- Shows walkers in a forest who runs the robot they meet. It hangs at the front of the mast, about 1 m up.
- Datum: the upper front edge of the mast's plywood top plate, at its middle.
- The plate is 18 mm thick and 554 mm long. Its front edge has two pilot holes for 3.5 mm wood screws, 125 mm to either side and 9 mm down.
- Artwork: at least 250 mm wide and 150 mm high, below the screws.
- A lidar looks out behind and underneath: everything more than 215 mm below the datum stays free.
- Sun, rain and whipping branches; no sharp corners.
- One per robot, 20 a year.

Branches will hit this panel, so it should spring back and not stay bent. I choose 3 mm ASA, which also keeps its colour in the sun. At 297 x 178 mm it weighs about 170 g, little for two wood screws.

The width is that of an A4 sheet on its side, so artwork is easy to prepare. The height leaves 37 mm to the zone that the lidar needs, and about 160 mm below the screws for print.

The top edge lies flush with the plate. Two 4.5 mm holes, 9 mm down, give the 3.5 mm screws half a millimetre all round, since the plastic grows more with heat than the wood does. The corners are rounded to 3 mm. A router with a 3 mm cutter makes outline and holes from flat sheet in one clamping. ASA must not go on a laser: it melts, can catch fire and gives off hydrogen cyanide.

The part in CadQuery (millimetres):

```python
"""Upper sign."""

import cadquery as cq

CLEAR = {3: 3.4, 4: 4.5, 5: 5.5, 6: 6.6, 6.35: 7, 8: 9}  # clearance holes
TOP_PLATE = (110, 554, 18)
SIGN_T = 3
UPPER_SIGN, UPPER_SIGN_SCREW_Y = (297, 178), 125
ENDS = (-1, 1)


size = UPPER_SIGN
screws = [(b * UPPER_SIGN_SCREW_Y, -TOP_PLATE[2] / 2) for b in ENDS]
d = CLEAR[4]

result = (
    cq.Workplane("XY")
    .center(0, -size[1] / 2)
    .rect(*size)
    .extrude(SIGN_T)
    .edges("|Z")
    .fillet(3)
    .faces(">Z")
    .workplane(origin=(0, 0, SIGN_T))
    .pushPoints(screws)
    .hole(d)
)
```
